Eight rollers on a turret follow the hardened rib of an indexer's cam. Please design the roller. Each unit takes eight, so we need 4,800 a year.

It turns on a needle cage, 17 × 21 × 17 mm, whose needles are 15 mm long and run directly on the roller's bore. Endways it is held between a Ø28 thrust washer and the Ø25 head of its stud, 17.2 mm apart. The cam's track is cut for a roller of 30 mm diameter. The rib touches it along a line about 13 mm long.

The rib pushes with up to 2.45 kN, square to its flank. The roller spins at about 140 rpm and reverses each time it passes the cam, in splashed oil, two shifts a day. In the rest two rollers grip the rib without play, so size and roundness go straight into the dial's accuracy.

Both faces of this ring are bearing races: the needles run inside and the cam's rib outside. Line contact with the rib, taken as flat, gives 0.418 × √(2,450 × 210,000 / (13 × 15)) = 680 MPa. That needs hard steel, so I turn the roller from 100Cr6 and harden it to 60 HRC. The wall is only 4.5 mm, and this steel hardens right through it.

Grinding after hardening gives the tread, bore and both sides their final size. The dial's rest depends on that, because two rollers hold the rib without play.

The roller is 17 mm long, which leaves 0.1 mm on each side between washer and stud head. Its tread has 1 mm chamfers, so the straight part is 15 mm, exactly as long as the needles. Float apart, the rib then never presses on an end with no needle behind it. The bore's edges have 0.3 mm chamfers.

CAD program (CadQuery, mm):

```python
"""Roller."""

import cadquery as cq

NEEDLES = (17, 21, 17)
NEEDLE_LENGTH = 15
ROLLER_D, ROLLER_PLAY, TREAD_CHAMFER = 30, 0.1, (NEEDLES[2] - NEEDLE_LENGTH) / 2  # the tread ends where the needles do
RACE = NEEDLES[2] + 2 * ROLLER_PLAY

start, end = ROLLER_PLAY, RACE - ROLLER_PLAY
roller = (
    cq.Workplane("XY", origin=(0, 0, start))
    .circle(ROLLER_D / 2)
    .circle(NEEDLES[1] / 2)
    .extrude(end - start)
    .edges("%CIRCLE")
    .edges(cq.selectors.RadiusNthSelector(-1))
    .chamfer(TREAD_CHAMFER)
    .edges("%CIRCLE")
    .edges(cq.selectors.RadiusNthSelector(0))
    .chamfer(0.3)
)

result = roller
```
